A palletizing robot's forearm is driven from the shoulder: this lever turns with a reducer and moves a rod. Distances "out" are from the robot's middle plane.
- Reducer: face 125 mm out, 245 mm spigot entering 5 mm, 24 M12 screws on radii 104 and 74 mm, a 12 mm dowel at 104.
- Rod: pin 410 mm from the axis; eye 64 mm wide, centred 35 mm out; 50 mm pin with a 92 mm flange and four M6 on radius 39.
- Coaxial shaft: 80 mm pilot, 120 mm flange seated 110 mm out, eight M8 on radius 50.
- Stop block, square to the lever: seat 113 mm out; two 16 mm dowels at 172 mm, 26 mm apart; two M10 at 194 mm, 40 mm apart.
- The lower arm shares the axis. Its hub reaches 81 mm out up to 60 mm from the axis, and 71 mm out from there to 210 mm. Its rear face lies 69 mm behind its centre line, and it closes to 25° from the lever.
- Peak 10 kN m; 52 kN at the rod; 145 kN stop blows.
- 200 a year.

The lever has to start outside the lower arm and end in a fork that reaches across the middle plane. Such a cranked shape suits a ductile iron casting, with a sand core for the fork, and 200 a year pays for the pattern. The reducer's seat and the fork's bore are cut in one clamping, so that the two axes come out parallel.

The disc is 306 mm across and runs from 130 to 85 mm out, which leaves 4 mm to the lower arm's hub. The fork's slot is 68 mm wide, 2 mm more than the eye on each side. Each lug is 29 mm thick, so 52 kN presses on the bores with 52,000 / (2 x 50 x 29) = 18 MPa.

At 25° the lower arm's rear face would cut into a straight-edged lever. The upper edge therefore dips in a notch about 260 mm from the axis, and further in the lever stays outside the lower arm. The stop block stands on a thickened pad at the disc's rim.

The model, in CadQuery:

```python
"""Crank."""

import math
import cadquery as cq

CRANK = 410
ROD_Y = -35  # middle plane of the drive rod
DRAFT, POCKET_DRAFT = 1.2, 8
STOCK = 3  # on machined faces
FORK_GAP = 2  # between an eye and its lug
LEAD_IN = 0.8  # chamfer at seats and shaft ends
ROD_EYE_HALF = 32
FORK_HALF = 63
OUTPUT_FACE, OUTPUT_D, OUTPUT_RECESS = 125, 245, 5
CRANK_IN = 85
CARRIER_DOWEL = 12
CARRIER_DOWEL_R = 104
SLOT_PLAY = 1  # a dowel is free by so much inward, outward and at its end
SLIP = 0.04
MILLED_OVER = 0.05
PIN_COLLAR_D = 50
ROD_FLANGE_D = 92
ROD_SCREWS_R = 39
TIE_BOSS_D = 120
TIE_PILOT_D = 80
TIE_FLANGE_AT = 110
TIE_SCREWS_R = 50
BLOCK_TO = 208
BLOCK_SEAT = 113
BLOCK_SCREWS = [(x, 194) for x in (-20, 20)]
BLOCK_DOWEL, BLOCK_DOWEL_LONG, BLOCK_DOWELS = 16, 50, [(x, 172) for x in (-13, 13)]  # hardened; they take the blow in shear
PITCH = {3: 0.5, 4: 0.7, 5: 0.8, 6: 1, 8: 1.25, 10: 1.5, 12: 1.75, 16: 2, 20: 2.5}


def polar(r, angle, about=(0, 0)):
    return about[0] + r * math.cos(math.radians(angle)), about[1] + r * math.sin(math.radians(angle))


def ring(r, count, first=0, about=(0, 0)):
    return [polar(r, first + 360 * k / count, about) for k in range(count)]


SCREW_GROUPS = (30, 150, 270)
OUTPUT_SCREWS = [polar(r, group + a) for group in SCREW_GROUPS for r, spread in ((104, (-30, -18, -6, 6, 18, 30)), (74, (-11, 11))) for a in spread]


def at_y(y):
    """A workplane in (x, z) that looks towards -y."""
    return cq.Workplane("XZ", origin=(0, y, 0))


def outline(work, *points):
    """A closed wire through corners (x, y) or (x, y, radius)."""
    spans = []
    for before, here, after in zip(points[-1:] + points[:-1], points, points[1:] + points[:1]):
        p = cq.Vector(*here[:2])
        a, b = (cq.Vector(*before[:2]) - p).normalized(), (cq.Vector(*after[:2]) - p).normalized()
        radius, half = here[2] if len(here) > 2 else 0, a.getAngle(b) / 2
        back = radius / math.tan(half)
        middle = p + (a + b).normalized() * (radius / math.sin(half) - radius) if radius else None
        spans.append((p + a * back, middle, p + b * back))
    work = work.moveTo(spans[0][0].x, spans[0][0].y)
    for k, (start, middle, end) in enumerate(spans):
        if k:
            work = work.lineTo(start.x, start.y)
        if middle is not None:
            work = work.threePointArc((middle.x, middle.y), (end.x, end.y))
    return work.close()


def both_ways(drawn, y0, parting, y1, edge=0):
    """An outline in (x, z), drafted from the parting to each side, its far edges rounded."""
    near = drawn.extrude(parting - y0, combine=False, taper=DRAFT)
    far = drawn.toPending().extrude(parting - y1, combine=False, taper=DRAFT)
    if edge:
        near = near.faces("<Y").edges().fillet(edge)
        far = far.faces(">Y").edges().fillet(edge)
    return near.union(far)


def bored(y, points, d, depth, core, drilled):
    """Holes of one diameter to a depth, with the drill that went before them below."""
    r = d / 2
    tool = (
        cq.Workplane("XZ")
        .polyline([
            (0, 1), (r, 1), (r, -depth), (core / 2, -depth), (core / 2, -drilled),
            (0, -drilled - core / 2 / math.tan(math.radians(59))),
        ])
        .close()
        .revolve(360, (0, 0, 0), (0, 1, 0))
        .val()
    )
    return at_y(y).pushPoints(points).eachpoint(lambda place: tool.moved(place), True)


def tapped(y, points, d, depth, drilled=None):
    pitch = PITCH[d]
    return bored(y, points, d, depth, round(d - pitch, 1), drilled or depth + 3 * pitch)


CRANK_PARTING, CRANK_R, CRANK_EYE_D = -92, 153, 120
FORK_NEAR, FORK_FAR = ROD_Y - FORK_HALF, ROD_Y + FORK_HALF
SLOT_NEAR, SLOT_FAR = ROD_Y - ROD_EYE_HALF - FORK_GAP, ROD_Y + ROD_EYE_HALF + FORK_GAP
CRANK_ARM = ((30, -148), (CRANK + 12, -57), (CRANK + 12, 57), (345, 68, 30), (262, 28, 30), (190, 105, 30), (30, 148))  # the notch passes the lower arm
CRANK_SLOT = ((CRANK - 50, -110), (CRANK - 76, 28, 60), (CRANK - 170, 130), (CRANK + 110, 130), (CRANK + 110, -110))
OUTER = OUTPUT_FACE + OUTPUT_RECESS

# casting
disc = both_ways(at_y(CRANK_PARTING).circle(CRANK_R), -OUTER - STOCK, CRANK_PARTING, -CRANK_IN, 2)

plan = outline(
    cq.Workplane("XY", origin=(0, 0, -200)),
    (0, -OUTPUT_FACE), (180, -OUTPUT_FACE, 150), (320, FORK_NEAR + 1, 150), (500, FORK_NEAR + 1),
    (500, FORK_FAR - 1), (325, FORK_FAR - 1, 40), (245, -CRANK_IN - 1, 50), (0, -CRANK_IN - 1),
).extrude(400)
arm = both_ways(outline(at_y(CRANK_PARTING), *CRANK_ARM), -OUTPUT_FACE - 20, CRANK_PARTING, FORK_FAR + 20).intersect(plan)

eye = both_ways(at_y(CRANK_PARTING).moveTo(CRANK, 0).circle(CRANK_EYE_D / 2), FORK_NEAR - STOCK, CRANK_PARTING, FORK_FAR, 3)

block = both_ways(
    outline(at_y(CRANK_PARTING), (-122, 88), (-52, BLOCK_TO - 4, 12), (0, BLOCK_TO + 6, 150), (52, BLOCK_TO - 4, 12), (122, 88)),
    1 - BLOCK_SEAT, CRANK_PARTING, 34 - BLOCK_SEAT, 2,
)
pad = outline(
    at_y(CRANK_PARTING), (-34, 140), (-44, BLOCK_TO - 3, 6), (44, BLOCK_TO - 3, 6), (34, 140)
).extrude(CRANK_PARTING + BLOCK_SEAT + STOCK, taper=DRAFT)  # under the stop block

pocket = (
    outline(at_y(-OUTPUT_FACE - 1), (172, -88, 14), (262, -67, 14), (262, 0, 14), (172, 88, 14))
    .extrude(104 - OUTPUT_FACE - 1, taper=POCKET_DRAFT)
    .faces(">Y").edges().fillet(4)
)
fork_slot = outline(at_y(SLOT_FAR), *CRANK_SLOT).extrude(SLOT_FAR - SLOT_NEAR)

body = disc.union(arm).union(eye).union(block).union(pad).cut(pocket).cut(fork_slot)

# disc face, carrier pilot, shaft recess and shaft bore
pilot_r, recess_r, shaft_r = (OUTPUT_D + MILLED_OVER) / 2, (TIE_BOSS_D + 1) / 2, TIE_PILOT_D / 2
turned = (
    cq.Workplane("XY")
    .polyline([
        (0, -OUTER - STOCK - 1),
        (CRANK_R + 3, -OUTER - STOCK - 1),
        (CRANK_R + 3, -OUTER),
        (pilot_r + LEAD_IN, -OUTER),
        (pilot_r, -OUTER + LEAD_IN),
        (pilot_r, -OUTPUT_FACE),
        (recess_r, -OUTPUT_FACE),
        (recess_r, -TIE_FLANGE_AT),
        (shaft_r + LEAD_IN, -TIE_FLANGE_AT),
        (shaft_r, -TIE_FLANGE_AT + LEAD_IN),
        (shaft_r, -CRANK_IN + 0.5),
        (0, -CRANK_IN + 0.5),
    ])
    .close()
    .revolve(360, (0, 0, 0), (0, 1, 0))
)
body = body.cut(turned)

# shaft screws and carrier screws
body = body.cut(tapped(-TIE_FLANGE_AT, ring(TIE_SCREWS_R, 8, 22.5), 8, 17, 19.5))
body = body.cut(tapped(-OUTPUT_FACE, OUTPUT_SCREWS, 12, 29, 33))

# carrier dowel
slot_d = CARRIER_DOWEL + SLIP
dowel_slot = (
    at_y(-OUTPUT_FACE).center(0, CARRIER_DOWEL_R)
    .slot2D(slot_d + 2 * SLOT_PLAY, slot_d, 90)
    .extrude(-CARRIER_DOWEL - SLOT_PLAY)
)
dowel_lead_in = (
    at_y(-OUTPUT_FACE).center(0, CARRIER_DOWEL_R)
    .slot2D(slot_d + 2 * SLOT_PLAY + 2 * LEAD_IN, slot_d + 2 * LEAD_IN, 90)
    .extrude(-2 * LEAD_IN, taper=45)
)
body = body.cut(dowel_slot).cut(dowel_lead_in)

# stop block seat, screws and dowels
block_seat = (
    at_y(-BLOCK_SEAT).center(0, 184)
    .rect(190, 76)
    .extrude(OUTER + STOCK - BLOCK_SEAT + 1)
    .edges("|Y").fillet(10)
)
body = body.cut(block_seat)
body = body.cut(tapped(-BLOCK_SEAT, BLOCK_SCREWS, 10, 20, 23))
body = body.cut(bored(-BLOCK_SEAT, BLOCK_DOWELS, BLOCK_DOWEL, BLOCK_DOWEL_LONG / 2, BLOCK_DOWEL - 0.5, BLOCK_DOWEL_LONG / 2 + 0.5))

# a fork for the drive rod: both lugs are bored in line
flange_r, pin_r = (ROD_FLANGE_D + 8) / 2, PIN_COLLAR_D / 2
pin_bore = (
    cq.Workplane("XY", origin=(CRANK, 0, 0))
    .polyline([
        (0, FORK_NEAR - STOCK - 1),
        (flange_r, FORK_NEAR - STOCK - 1),
        (flange_r, FORK_NEAR),
        (pin_r + LEAD_IN, FORK_NEAR),
        (pin_r, FORK_NEAR + LEAD_IN),
        (pin_r, FORK_FAR - LEAD_IN),
        (pin_r + LEAD_IN + 1, FORK_FAR + 1),
        (0, FORK_FAR + 1),
    ])
    .close()
    .revolve(360, (0, 0, 0), (0, 1, 0))
)
body = body.cut(pin_bore)
body = body.cut(tapped(FORK_NEAR, ring(ROD_SCREWS_R, 4, 0, (CRANK, 0)), 6, 16))

result = body
```
